A robot's cables lie in a loose spiral inside its hollow base and wind up as the robot turns. This part closes the base from below and carries the spiral. Heights are from the base's underside.

- Base: round opening, 744 mm across. Four bosses with M6 threads face down at 12 mm, 345 mm from the middle, 90° apart.
- Below, the stand's plate lies at −5 mm. Nothing may touch it, screw heads of 6 mm included.
- Load: about 3 kg of cable, sliding and rolling on grease, out to a radius of 280 mm.
- Water that gets into the base must drain.
- No edge or screw may catch the cables.
- Fitted from below, once the cables are laid.
- Quantity: 500 a year.

A flat disc is all this takes. With 3 kg spread over it, 2 mm sheet is stiff enough, and a smooth top lets the greased cables slide.

At 720 mm across, the disc leaves a 12 mm gap all round inside the opening. Together with a 20 mm hole in the middle, that gap is the water's way out. Four 6.6 mm holes match the bosses. They lie 65 mm outside the spiral, so the cables never reach them.

The sheet fills the height from 12 down to 10 mm. Screw heads of 6 mm end at 4 mm, which is 9 mm clear of the stand's plate.

I choose galvanised sheet because paint would wear through under moving cables. The laser cuts outline and holes in one go, and nothing needs bending.

The model, in CadQuery:

```python
"""Cable tray. Z runs down from its top face, which lies 12 mm above the base's underside."""

import cadquery as cq

# closes the base from below and carries the cable set's spiral
TRAY_D = 720
TRAY_T = 2
SCREW_R = 345
DRAIN = 20

CLEAR = {3: 3.4, 4: 4.5, 5: 5.5, 6: 6.6, 8: 9, 10: 11, 12: 13.5, 16: 17.5, 20: 22, 24: 25}

result = (
    cq.Workplane("XY")
    .circle(TRAY_D / 2)
    .circle(DRAIN / 2)
    .extrude(TRAY_T)
    .cut(
        cq.Workplane("XY")
        .polarArray(SCREW_R, 45, 360, 4)
        .circle(CLEAR[6] / 2)
        .extrude(TRAY_T)
    )
)
```
